- Backbone of one pipetting channel; 1,200 a year, for left- and right-handed channels.
- Datum: end face of the cylinder block, at its mid-height and mid-width. The tip's axis lies 2 mm to one side of it, depending on the hand.
- Cylinder block: 20 high, two M3 at ±7.5.
- Z carriage: 7.5 mm behind that face, centred at height 74, four M3, 15 wide by 16 high.
- Motor plate: lies on top at height 95, two M3 at ±7.
- The piston's slide has a tail 8 wide that reaches 2.95 mm behind the datum face. It must not turn, and must stop with its underside at height 22.
- Home sensor: M2.5 at height 41.5, 7.5 to one side, depending on the hand.
- The next channel is 22 mm away.
- Load: 30 N up on the tip, 30.5 mm in front.

One piece should tie block, carriage and motor together and guide the slide too, because there is no room for a separate guide. I mill it from 6061: 21 mm wide, leaving 1 mm to the next channel, 7.5 thick and 105 long.

A groove 8.1 wide and 3 deep runs the full length, so a cutter passes straight through. Its flanks hold the slide's tail with 0.05 mm on each side, and its floor keeps the slide from tilting. An M3 thread in the floor at height 19.25 takes a cap screw whose 5.5 mm head is the lower stop.

Sensor holes on both sides make one spine fit either hand. The weakest section lies at the carriage's lower screws: 30 N x 35 mm gives about 14 MPa there, low for 6061. It is tumbled and anodised.

The part in OpenSCAD (millimetres):

```openscad
// Spine. x runs back from the datum face; z counts from the robot's bench, so the datum lies at z = BLOCK_Z (481).

$fn = 96;

DRAW = 51.5;
BLOW = 4;
EJECT = 5.5;
BLOCK_Z = 481;
BLOCK_H = 20;
SPINE_T = 7.5;
SPINE_W = 21;
SPRING_L = 16;
ROD_HEAD = [6.5, 1.5];
ROD_TOP = BLOCK_Z + BLOCK_H / 2 + SPRING_L + ROD_HEAD[1];
SLIDE_Z = ROD_TOP + BLOW;
SLIDE_H = 12;
SHELF_Z = SLIDE_Z + SLIDE_H + DRAW;
SLIDE_SENSOR = [7.5, SLIDE_Z + 10];
Z_TRUCK = 555;
eps = 0.01;

function grid(a, b, at = [0, 0]) =
    [for (i = [-1, 1], j = [-1, 1]) [at[0] + i * a / 2, at[1] + j * b / 2]];

function row(pitch, count, at = 0) =
    [for (k = [0 : count - 1]) at + pitch * (k - (count - 1) / 2)];

module block(x0, x1, y0, y1, z0, z1) {
    translate([x0, y0, z0])
        cube([x1 - x0, y1 - y0, z1 - z0]);
}

// holes through the thickness, at [y, z] points
module drill_through(points, d) {
    for (p = points)
        translate([-eps, p[0], p[1]])
            rotate([0, 90, 0])
                cylinder(d = d, h = SPINE_T + 2 * eps);
}

// blind holes down from the top end
module drill_top(ys, d, depth) {
    for (y = ys)
        translate([SPINE_T / 2, y, SHELF_Z - depth])
            cylinder(d = d, h = depth + eps);
}

low = BLOCK_Z - BLOCK_H / 2;

difference() {
    block(0, SPINE_T, -SPINE_W / 2, SPINE_W / 2, low, SHELF_Z);
    block(-eps, 3, -4.05, 4.05, low - eps, SHELF_Z + eps);  // its flanks keep the slide from turning, its floor from tilting
    drill_through(concat(grid(15, 16, [0, Z_TRUCK]), [for (y = row(15, 2)) [y, BLOCK_Z]]), 3.4);
    drill_through([[0, SLIDE_Z - BLOW - EJECT - 2.75]], 3);
    drill_through([for (s = [-1, 1]) [s * SLIDE_SENSOR[0], SLIDE_SENSOR[1]]], 2.5);
    drill_top(row(14, 2), 3, 8);
}
```
